- Carries the drive of a small walking toy from the motor's worm to the output gear.
- Datum: its own axis, in the worm's middle plane. Angles are seen along the axis.
- Worm: acetal, single start, module 0.5, pitch diameter 5; its axis crosses 7.5 away, at 270°.
- Output gear: acetal, module 0.5, 20° pressure angle, 44 teeth, profile shift −0.3. Its axis is 13.5 away, at 239.2°, and its face lies 3.8 to 6.8 along the axis. One of its teeth points straight at this gear.
- Runs on a fixed 2 mm steel shaft between thrust faces at −1.7 and +7.0.
- 450 rpm in both directions. The output slips at up to 25 mN m, which is 5.7 mN m here.
- Greased and enclosed; 100,000 a year.

The centre distances set the teeth: 7.5 mm from a 5 mm worm leaves a 10 mm wheel with 20 teeth, and 13.5 mm to the 44-tooth gear leaves a pinion of 10. Both are moulded in one piece, so no joint carries the torque.

Both neighbours are acetal, so I use nylon, which wears less against acetal than acetal does. At slip the pinion's teeth carry only 5.7/2.5 = 2.3 N.

Ten teeth would be badly undercut, so the pinion is shifted by +0.3, which also balances the output gear's −0.3. One of its tooth gaps faces the output gear. The wheel is 3 mm wide, centred on the worm; the pinion runs on to 6.8, leaving 0.2 mm of play at each thrust face. The bore is 2.1 mm.

The wheel's teeth are straight, so that the mould opens without turning. The worm leads by 5.7°, so they touch it over a small spot and have to wear in.

The part in CadQuery (millimetres):

```python
"""Idler gear."""

import math
import cadquery as cq

RIB = 1.2
LEAD_IN = 0.3
CRANK = (2, 43)
BAY_TOP = 38.4
DECK_Z = BAY_TOP + RIB
MODULE, WHEEL_TEETH, PINION_TEETH, OUTPUT_TEETH, SHIFT, BACKLASH = 0.5, 20, 10, 44, 0.3, 0.08
FACE_WIDTH = 3
SHAFT_HOLE = 2.1
WORM_PITCH_D = 5
MOTOR_FLATS = 15
MOTOR_Z = DECK_Z + MOTOR_FLATS / 2
IDLER_Z = MOTOR_Z + (WORM_PITCH_D + MODULE * WHEEL_TEETH) / 2
GEAR_CENTRES = MODULE * (PINION_TEETH + OUTPUT_TEETH) / 2
MESH_ANGLE = math.degrees(math.asin((IDLER_Z - CRANK[1]) / GEAR_CENTRES))
GEAR_X = 3.8


def polar(radius, angle):
    return radius * math.cos(angle), radius * math.sin(angle)


def gear_outline(teeth, shift, phase):
    """Involute teeth of 20 degrees, one of them pointing along the phase angle."""
    pressure, pitch = math.radians(20), MODULE * teeth / 2
    base, tip, root = pitch * math.cos(pressure), pitch + MODULE * (1 + shift), pitch - MODULE * (1.25 - shift)
    thick = MODULE * (math.pi / 2 + 2 * shift * math.tan(pressure)) - BACKLASH
    foot = max(base, root)
    middle = (foot + tip) / 2

    def half(r):
        roll = math.acos(base / max(r, base))
        return thick / (2 * pitch) + math.tan(pressure) - pressure - math.tan(roll) + roll

    step = 2 * math.pi / teeth
    outline = cq.Workplane("XY").moveTo(*polar(root, math.radians(phase) - half(root)))
    for k in range(teeth):
        a = math.radians(phase) + k * step
        if root < foot:
            outline = outline.lineTo(*polar(foot, a - half(foot)))
        outline = (
            outline.threePointArc(polar(middle, a - half(middle)), polar(tip, a - half(tip)))
            .threePointArc(polar(tip, a), polar(tip, a + half(tip)))
            .threePointArc(polar(middle, a + half(middle)), polar(foot, a + half(foot)))
        )
        if root < foot:
            outline = outline.lineTo(*polar(root, a + half(root)))
        outline = outline.threePointArc(polar(root, a + step / 2), polar(root, a + step - half(root)))
    return outline.close()


def make_idler_gear():
    end = GEAR_X + FACE_WIDTH
    wheel = gear_outline(WHEEL_TEETH, 0, -90).extrude(FACE_WIDTH / 2, both=True)
    pinion = gear_outline(PINION_TEETH, SHIFT, MESH_ANGLE + 180 + 180 / PINION_TEETH).extrude(end)
    return (
        wheel.union(pinion)
        .faces("<Z")
        .workplane(origin=(0, 0, 0))
        .cskHole(SHAFT_HOLE, SHAFT_HOLE + 2 * LEAD_IN, 90)
    )


result = make_idler_gear()
```
